The rover's battery must stay put when the vehicle tips and jolts. It is a block 180 wide, 170 long and 130 high, weighs 4.6 kg and stands on a flat tray. Two of these parts hold it down, crossing its width at 26 mm to either side of the middle of its length.

Zero is the middle of the battery's base. Fixing points for M4 screws lie at 108 mm left and right, on the tray's surface. A 3 mm foam strip on top of the battery is pressed to 2 mm. Two live poles, 14 mm across and 10 high, stand on top at 77 left and right and 62 from the middle of the length; keep at least 15 mm away from them. Allow for 135 N upward on the pair. Four a year.

The part bridges a block 180 wide and 130 high and pulls it onto its tray. I bend it from laser-cut 1.5 mm 5052-H32, which takes a 2 mm inside radius.

Inside it is 181 mm wide, half a millimetre clear on each side, and 132 mm high: the battery plus the pressed foam. So the screws pull the feet flat just as the foam reaches 2 mm.

The strap is 20 mm wide. Its edge lies 36 mm from the middle and the pole's at 55, which leaves 19 mm of air beside a live pole.

Each foot reaches 24 mm out, with a 5.5 mm hole at 108. The loose hole lets M4 screws enter although four bends add up their errors. But a 7 mm cap head overlaps it by only 0.75 mm, and by nothing on one side when the screw sits hard against the hole's edge, so each head gets an M4 washer 9 mm across under it, which overlaps the hole by at least 0.85 mm. The washer is 0.8 mm thick, so I ask the tray's designer for M4 x 25 screws: with it, screws 20 mm long would end 0.3 mm short of their nuts' far face. A leg pulls with 34 N, 17 mm from the screw: 106 MPa across the hole, against about 190 at yield.

The part in OpenSCAD (millimetres):

```openscad
// Battery strap. It runs along y, which is the brief's left and right. Zero lies midway between its feet on the tray's surface,
// 26 mm along the battery from the middle of its base.

$fn = 96;
eps = 0.01;

CLEAR_M5 = 5.5;
SHEET_T = 1.5;
BEND_R = 2;
FOAM_SQUEEZED = 2;
BATTERY_W = 180;
BATTERY_H = 130;
STRAP_W = 20;
STRAP_FOOT = 24;
STRAP_BOLTS = [-108, 108];

// The space under a sheet that bridges this width and height, with the ground that its feet stand on.
module hat(width, height, foot) {
    outer = BEND_R + SHEET_T;
    ground = 20;
    offset(r = -outer) offset(r = outer + BEND_R) offset(delta = -BEND_R)
        union() {
            translate([-width / 2, -ground / 2])
                square([width, height + ground / 2]);
            translate([-width / 2 - foot - ground, -ground])
                square([width + 2 * (foot + ground), ground]);
        }
}

// The sheet's profile, cut to length at the ends of its feet.
module formed(width, height, foot) {
    intersection() {
        difference() {
            offset(delta = SHEET_T) hat(width, height, foot);
            hat(width, height, foot);
        }
        translate([-width / 2 - foot, -1])
            square([width + 2 * foot, height + SHEET_T + 2]);
    }
}

difference() {
    rotate([90, 0, 90])
        linear_extrude(STRAP_W, center = true)
            formed(BATTERY_W + 1, BATTERY_H + FOAM_SQUEEZED, STRAP_FOOT);

    // loose for M4 screws, each with a 9 mm washer under its head
    for (y = STRAP_BOLTS)
        translate([0, y, -eps])
            cylinder(d = CLEAR_M5, h = SHEET_T + 2 * eps);
}
```
